If a fast slide runs away outward, this block has to catch it before its rail leaves the guide. Datum: the block's front face, the middle, and the floor of the groove that it stands in.

- Groove in the aluminium base: 22.1 long and open at the sides, where the base ends at y ±19. Its front wall is 2 mm high, and 4 mm beyond about y ±17.
- M4 threads in the base at x 5 and 17, y ±15, about 6 mm deep.
- Two buffers, 10 mm across, strike the rear at y ±13.5, z 11, with 9 kN forward in all.
- A rail 15 wide passes above, underside at z 13.5.
- The slide's inner walls pass at y ±20 and its roof at z 23.
- A guide block's screw heads end 1.5 mm ahead.
- 300 a year.

Four M4 screws would see 9,000 / (4 × 8.8) = 256 MPa in shear on top of their preload, so the block bears on the groove's front wall instead. It is 22 mm long, 0.1 less than the groove, and takes the base's full 38 mm. The wall offers about 83 mm², so the pressure is 108 MPa, which the block and the base's softer 6063-T6 both bear.

The buffers hit 10 mm above the middle of that wall and try to tip the block over its front edge. The rear screws, 17 mm back, hold it: 9,000 × 10 / 17 / 2 = 2.6 kN each, below the preload of a tightened M4.

The block is 19.5 mm high, so each buffer lands wholly on it and low screw heads still pass under the roof. A way 17 wide and 7 deep clears the rail by 1 mm on each side and below. All of it can be milled from above and below.

The part in CadQuery (millimetres):

```python
"""Stop block. Ends the stroke before the rail leaves the blocks: it bears on its groove's front wall, and the rear screws keep it from tipping."""

import cadquery as cq

CLEARANCE = {2.5: 2.7, 3: 3.4, 4: 4.5, 5: 5.4, 6: 6.3}
RAIL_W = 15
RAIL_H = 12.5
GUIDE_H = 24                    # guide block's mounting face to the rail's foot
BACK_Y = 19
SEAT_Z = 50.5
STOP_BLOCK_L = 22
STOP_BLOCK_W = 2 * BACK_Y
STOP_BLOCK_H = 19.5
STOP_BLOCK_Z = 48.5
STOP_BLOCK_SCREWS = [(x, s * 15) for x in (5, 17) for s in (1, -1)]
RAIL_WAY_W, RAIL_WAY_Z = RAIL_W + 2, SEAT_Z + GUIDE_H - RAIL_H - 1 - STOP_BLOCK_Z

rail_way = (
    cq.Workplane("XY", origin=(0, 0, RAIL_WAY_Z))
    .box(2 * STOP_BLOCK_L, RAIL_WAY_W, STOP_BLOCK_H, centered=(True, True, False))
)

block = (
    cq.Workplane("XY")
    .box(STOP_BLOCK_L, STOP_BLOCK_W, STOP_BLOCK_H, centered=(False, True, False))
    .cut(rail_way)
    .copyWorkplane(cq.Workplane("XY", origin=(0, 0, STOP_BLOCK_H)))
    .pushPoints(STOP_BLOCK_SCREWS)
    .hole(CLEARANCE[4], STOP_BLOCK_H)
)

result = block
```
